In an over-centre latch a flat steel hook links a hand lever to a sprung crank. At each end it bears on a round piece that is held against a flat face.

- Hook: 5 mm thick. One end has an 8 mm hole, the other an open mouth 10.3 mm wide.
- At the bearing point each flat face takes an M5 screw.
- The hook must turn freely, with about 0.5 mm of side play, and must not slide off sideways.
- Load: up to 450 N across the piece while the hook turns.
- Opened and shut many times a day in gritty water, seldom greased.
- The same piece at both ends: 400 a year.

A bare screw would give the hook a thread to wear on, so a hardened sleeve goes over it and the screw only clamps. I turn it from 420 stainless, which can be hardened and still stands the water.

The journal is 7.94 mm across, to turn in the 8 mm hole and drop into the 10.3 mm mouth. It is 5.6 mm long for the 5 mm hook, so tightening the screw never pinches the hook. A head 11.5 mm across and 1.4 mm thick reaches about 1.8 mm over the hook where it bears, and keeps it on.

The bore of 5.3 mm clears the M5 screw and leaves a wall of 1.3 mm. In the round hole, 450 N on 7.94 × 5 mm is 11 MPa. The open mouth touches along a narrower line, and the hardness is mainly for that end.

CAD program (FreeCAD, mm):

```python
"""Latch sleeve. Hardened: the hook turns on it under the force of the crank's spring."""

import FreeCAD as App
import Part
from FreeCAD import Vector

LEAD_IN = 0.4
JOURNAL_D = 8
JOURNAL_L = 5.6


def turned(profile):
    """Revolves a closed profile of (diameter, z) about z."""
    points = [Vector(d / 2, 0, z) for d, z in profile]
    face = Part.Face(Part.makePolygon(points + points[:1]))
    return face.revolve(Vector(0, 0, 0), Vector(0, 0, 1), 360)


def stepped(start, steps, bore=0, edge=LEAD_IN):
    """The profile of a shaft that starts at z = start, with steps (diameter, end z) and chamfered outer corners."""
    profile, sizes = [(bore, start)], [0, *(d for d, _ in steps), 0]
    for k, (d, end) in enumerate(steps):
        first, last = (min(edge, (d - max(other, bore)) / 4) for other in (sizes[k], sizes[k + 2]))
        profile += [(d - 2 * first, start), (d, start + first)] if first > 0 else [(d, start)]
        profile += [(d, end - last), (d - 2 * last, end)] if last > 0 else [(d, end)]
        start = end
    return profile + [(bore, start)]


LATCH_SLEEVE, LATCH_BORE = [(JOURNAL_D - 0.06, JOURNAL_L), (11.5, JOURNAL_L + 1.4)], 5.3

sleeve = turned(stepped(0, LATCH_SLEEVE, LATCH_BORE, 0.3))

result = sleeve
Part.show(result)
```
